Two of these close the sides of a lift column, corners included. Datum: column axis at bench level, z up, cover facing +x, mm.

- Base: top of its flange at z 13. Faces at x 81.5 and y ±81.5; cut corners 93.3 from the axis. M2.5 threads at y ±37 in the side, and at x 47 front and back, all at z 16.8.
- Head plate: edges at y ±81.5, top at z 221, side at x 52. M2.5 at x 47, z 217.
- Flat panels front and back end at x 41.7.
- Inside, a plate moves out to x 76, y ±51. Its upper ears reach y ±65 and descend to z 209.
- Outside, a shroud's joint strip passes at x 85 and must find at least 8 mm of cover when its foot is at z 195.
- Handling loads only. 400 a year.

One bent sheet can close a side and both corners without a seam, so I cut it by laser from 2 mm 5052 and fold it. The face at x 83.5 leaves 1.5 mm to the passing strip.

Each corner has two folds of 54° with a 2 mm inside radius. Between them the sheet curves back by 18° on a 60 mm radius. This shallow flute stiffens the corner and still clears the base by about half a millimetre.

The moving ears would strike a full-height corner, because at x 76, y 65 they stand outside it. So everything beyond x 52 stops at z 205. That is 4 mm below the ears and leaves 10 mm of overlap with the raised shroud. Only the narrow wings at front and back go on up to the head plate.

The wings end 0.6 mm from the panels, and the lower edge is 0.2 mm above the flange. All screws are countersunk, since the shroud passes close by.

CAD program (build123d, mm):

```python
"""Side cover. One face of the column with its two fluted corners, and the wings that meet the panels.

Here z 0 is the cover's lower edge, 13.2 above the bench.
"""

import math
from build123d import *

CLEAR = {2.5: 2.9, 3: 3.4, 4: 4.8, 5: 5.8, 6: 6.6}  # ISO 273, medium; coarse for M4 and M5
SUNK_D = 2.5
SUNK_HEAD = 5.6
BASE_T = 13
FLOOR = 12
SHEET, BEND_R, SEAM = 2, 2, 0.6
COLUMN, COLUMN_FLAT = 83.5, 55.5  # from the middle to a face, and along that face to its corner
FLUTE_ANGLE, FLUTE_R = 9, 60
PANEL_W = 84
COVER_FOOT = BASE_T + 0.2
COVER_TOP = 205
COVER_SCREW_Z = 16.8
WING_SCREW_X = 47
SIDE_SCREW_Y = 37
RAIL_L = 200
UPRIGHT_H = RAIL_L + 1
HEAD_Z = FLOOR + UPRIGHT_H
HEAD_W = 104
HEAD_T = 8
HEAD_MID, EAR_TOP = HEAD_Z + HEAD_T / 2, HEAD_Z + HEAD_T
RIGHT = (1, 0, 0)


def facing(way, x, y, z):
    """The place of a hole or screw on a face that looks this way."""
    return Plane((x, y, z), z_dir=way).location


def drilled(places, d, depth, mouth=0):
    """Plain holes or through threads, countersunk at 90 degrees to the diameter of the mouth."""
    down = (Align.CENTER, Align.CENTER, Align.MAX)
    with Locations(*places):
        Cylinder(d / 2, depth, align=down, mode=Mode.SUBTRACT)
        if mouth:
            Cone(d / 2, mouth / 2, (mouth - d) / 2, align=down, mode=Mode.SUBTRACT)


def countersunk(places, depth):
    drilled(places, CLEAR[SUNK_D], depth, SUNK_HEAD)


chord = (COLUMN - COLUMN_FLAT) / 2
flute = (COLUMN + COLUMN_FLAT) / 2 - chord * math.tan(math.radians(FLUTE_ANGLE))
half = [(COLUMN, COLUMN_FLAT), (flute, flute), (COLUMN_FLAT, COLUMN), (0, COLUMN)]
with BuildPart() as cover:
    with BuildSketch() as section:
        Polygon(*half, *[(x, -y) for x, y in reversed(half)], align=None)
        folds = [v for v in section.vertices() if v.X > 1 and abs(v.X - flute) > 1]
        fillet(folds, BEND_R + SHEET)
        fillet([v for v in section.vertices() if abs(v.X - flute) < 1], FLUTE_R)
        offset(amount=-SHEET, mode=Mode.SUBTRACT)
        Rectangle(PANEL_W + SEAM, 3 * COLUMN, mode=Mode.SUBTRACT)
    extrude(amount=EAR_TOP - COVER_FOOT)
    with Locations((HEAD_W / 2, 0, COVER_TOP - COVER_FOOT)):  # only the wings reach the head plate
        Box(COLUMN, 3 * COLUMN, EAR_TOP, align=(Align.MIN, Align.CENTER, Align.MIN), mode=Mode.SUBTRACT)
    countersunk([facing(RIGHT, COLUMN, k * SIDE_SCREW_Y, COVER_SCREW_Z - COVER_FOOT) for k in (-1, 1)], SHEET)
    countersunk([facing((0, k, 0), WING_SCREW_X, k * COLUMN, z - COVER_FOOT) for k in (-1, 1) for z in (COVER_SCREW_Z, HEAD_MID)], SHEET)

result = cover.part
```
